- Job: the spring bolt of a door latch.
- Datum: latch axis and faceplate front, + into the door.
- Faceplate 2 mm thick, its opening cut to suit. Barrel bore 20.6 mm, back wall at 33.7 mm.
- Strike opening 13.3 x 24 mm. The bolt stands out at least 11 mm, and a closing door pushes it in from the outside face.
- Plunger: 6 mm half-round, along the bolt's inside face, its carrier starting at 3.5 mm.
- Stop plate: toe from 16.2 mm, its underside 6 mm above the axis, dropping to 4.2 mm. It must catch the bolt within 4 mm of push.
- Retractor: 2 mm plate, 1.3 to 3.3 mm inside the axis, up to 7.3 mm above and below it, tip at 6 mm. It pulls a 2 mm cross pin at 10.3 mm, 5.5 mm below the axis, and the bolt can move 9.5 mm without it.
- Spring: 5.8 mm outside, 3.5 mm outside the axis, seat at 27.3 mm, fitted length about 27 mm.
- 200,000 cycles; 200,000 a year.

So many hollows in one small piece point to a zinc die casting, cored from the rear and chromed for wear. Only the pin hole is drilled.

The head is 12.5 mm thick and 18.5 mm high, to enter the strike, and stands out 12.5 mm. Its outside face is bevelled over about 9.3 mm.

The tail is round and widest at its end, 20.2 mm in the 20.6 mm bore. With the faceplate it guides the bolt over 19 mm. Its shoulder stops behind the faceplate.

A ledge at 13 mm faces the stop plate, so a pushed bolt moves 3.2 mm and is caught. The retractor's slot runs forward to 4.3 mm beyond the faceplate, because the bolt must slide 9.5 mm over a standing retractor. The spring pocket ends at 0.5 mm, which gives a fitted length of 26.8 mm. Part of the tail's inside face is cut flat for the plunger.

CAD program (FreeCAD, mm):

```python
"""Latch bolt. Greased. The tail is widest at its end, where it runs in the barrel; the stop plate drops behind its ledge.

The origin is on the knob's axis, in the middle of the door: the faceplate's front is at x = -60, +x runs into the door, +y to its outside and +z up.
"""

import FreeCAD as App
import Part
from FreeCAD import Vector
from math import radians, sin, sqrt, tan

BACKSET = 60
FACE_T = 2
CUP_T = 0.8
BLEND = 0.4
PLAY = 0.1
LONG_DRAFT = 0.75
CORE_DRAFT = 1.5
OPEN_DRAFT = 3
THROW, BOLT_R, BOLT_FLAT, BOLT_BACK, BOLT_CROWN = 12.5, 9.25, -5, 7.5, 40
HIP_L, HIP_Y, HIP_R, BEVEL_L = 3, 4.5, 8, 10.5  # the bevel, which faces the outside
BARREL_R = 11.1
BOLT_REAR, PAD_X, POCKET_X, POCKET_R, SPRING_Y = -41, -48, -59.5, 3.7, 3.5  # the bolt's tail and spring pocket
LEDGE_X, LANE_Y, LANE_Z, GROOVE_Z, SLOT_GAP = -47, 5.1, 4.7, -4.1, 0.8  # its room for stop plate, plunger and retractor
BLOCK_X = -56.5
HOOK_X = -49.7
HOOK_Z = -5.5
HOOK_D = 2
LOST = 9.5
LIFTED = 6
RETRACTOR_Y = -3.3
RETRACTOR_T = 2
TONGUE_X = -54
TONGUE_Z = 7.3
FACE_X = FACE_T - BACKSET
TAIL_OUT = BARREL_R - CUP_T - 2 * PLAY


def rounded(corners):
    """A closed wire through (point, radius) corners; radius 0 leaves a corner sharp."""
    arcs = []
    for i, (point, r) in enumerate(corners):
        back = (corners[i - 1][0] - point).normalize()
        ahead = (corners[(i + 1) % len(corners)][0] - point).normalize()
        half = back.getAngle(ahead) / 2
        inward = (back + ahead).normalize()
        arcs.append((
            point + back * (r / tan(half)),
            point + inward * (r / sin(half) - r),
            point + ahead * (r / tan(half)),
        ))
    edges = []
    for i, (start, middle, end) in enumerate(arcs):
        if corners[i][1] > 0:
            edges.append(Part.Arc(start, middle, end).toShape())
        edges.append(Part.LineSegment(end, arcs[(i + 1) % len(arcs)][0]).toShape())
    return Part.Wire(edges)


def hollow(y0, y1, z0, z1, r, floor, draft):
    """A drafted pocket with rounded corners, from the bolt's rear to its floor."""
    sections = []
    for x in (BOLT_REAR, floor):
        inset = (BOLT_REAR - x) * tan(radians(draft))
        sections.append(rounded([
            (Vector(x, y0 + inset, z0 + inset), r - inset),
            (Vector(x, y1 - inset, z0 + inset), r - inset),
            (Vector(x, y1 - inset, z1 - inset), r - inset),
            (Vector(x, y0 + inset, z1 - inset), r - inset),
        ]))
    return Part.makeLoft(sections, True, True)


def bolt_hollows():
    """Room in the bolt for stop plate, plunger, retractor and spring."""
    lane = hollow(-BARREL_R, LANE_Y, LANE_Z, BARREL_R + 1, 0.9, BLOCK_X, OPEN_DRAFT)
    groove = hollow(-BARREL_R, RETRACTOR_Y + 1, GROOVE_Z, BARREL_R + 1, 0.9, BLOCK_X, OPEN_DRAFT)
    bay = hollow(-BARREL_R, LANE_Y, GROOVE_Z, BARREL_R + 1, 0.9, LEDGE_X, OPEN_DRAFT)
    slot = hollow(
        RETRACTOR_Y - SLOT_GAP, RETRACTOR_Y + RETRACTOR_T + SLOT_GAP,
        -TONGUE_Z - 6 * PLAY, LIFTED + SLOT_GAP,
        1, TONGUE_X - LOST - SLOT_GAP, CORE_DRAFT,
    )
    depth = BOLT_REAR - POCKET_X
    pocket = Part.makeCone(
        POCKET_R, POCKET_R - depth * tan(radians(CORE_DRAFT)), depth,
        Vector(BOLT_REAR, SPRING_Y, 0), Vector(-1, 0, 0),
    )
    return lane.multiFuse([groove, bay, slot, pocket])


def bolt_section(x, inset):
    """The bolt's round section with its two flats and rounded corners, drawn in by the inset."""
    r = 0.6 - inset
    corners = []
    for side, y, up in [
        (-1, BOLT_FLAT + 0.6, 1),
        (1, BOLT_BACK - 0.6, 1),
        (1, BOLT_BACK - 0.6, -1),
        (-1, BOLT_FLAT + 0.6, -1),
    ]:
        centre = Vector(0, y, up * sqrt((BOLT_R - 0.6) ** 2 - y ** 2))
        to_flat = Vector(0, side, 0)
        to_round = Vector(centre).normalize()
        between = (to_flat + to_round).normalize()
        arc = [Vector(x, 0, 0) + centre + d * r for d in (to_flat, between, to_round)]
        corners.append(arc if side * up < 0 else arc[::-1])
    a, b, c, d = corners
    return Part.Wire([
        Part.Arc(*a).toShape(),
        Part.Arc(a[2], Vector(x, 0, BOLT_R - inset), b[0]).toShape(),
        Part.Arc(*b).toShape(),
        Part.LineSegment(b[2], c[0]).toShape(),
        Part.Arc(*c).toShape(),
        Part.Arc(c[2], Vector(x, 0, inset - BOLT_R), d[0]).toShape(),
        Part.Arc(*d).toShape(),
        Part.LineSegment(d[2], a[0]).toShape(),
    ])


drilled = True

tip, slope = -BACKSET - THROW, tan(radians(LONG_DRAFT))

profile = Part.Face(rounded([
    (Vector(BOLT_REAR, BOLT_FLAT, 0), 0),
    (Vector(tip, BOLT_FLAT, 0), 1.2),
    (Vector(tip, BOLT_FLAT + 2, 0), 1),
    (Vector(tip + HIP_L, HIP_Y, 0), HIP_R),
    (Vector(tip + BEVEL_L, BOLT_BACK + 0.5, 0), 0),
    (Vector(BOLT_REAR, BOLT_BACK + 0.5, 0), 0),
]))
# half a turn, with the bolt in its middle
crown_axis = Vector(tip + BOLT_CROWN, 0, 0)
profile.rotate(crown_axis, Vector(0, 1, 0), -90)
crown = profile.revolve(crown_axis, Vector(0, 1, 0), 180)

head = Part.makeLoft(
    [bolt_section(FACE_X, 0), bolt_section(tip - 1, (FACE_X - tip + 1) * slope)],
    True, True,
)
tail = Part.makeCone(
    TAIL_OUT, TAIL_OUT - (BOLT_REAR - FACE_X) * slope, BOLT_REAR - FACE_X,
    Vector(BOLT_REAR, 0, 0), Vector(-1, 0, 0),
)
flat = Part.Face(rounded([
    (Vector(FACE_X, BOLT_FLAT, -BARREL_R), 0),
    (Vector(PAD_X, BOLT_FLAT - slope * (PAD_X - FACE_X), -BARREL_R), BLEND),
    (Vector(PAD_X, -BARREL_R, -BARREL_R), 0),
    (Vector(FACE_X, -BARREL_R, -BARREL_R), 0),
])).extrude(Vector(0, 0, 2 * BARREL_R))

part = crown.common(head).fuse(tail).cut(flat).cut(bolt_hollows())
if drilled:
    part = part.cut(Part.makeCylinder(
        HOOK_D / 2, 4 * BARREL_R,
        Vector(HOOK_X, -2 * BARREL_R, HOOK_Z), Vector(0, 1, 0),
    ))

result = part.removeSplitter()
Part.show(result)
```
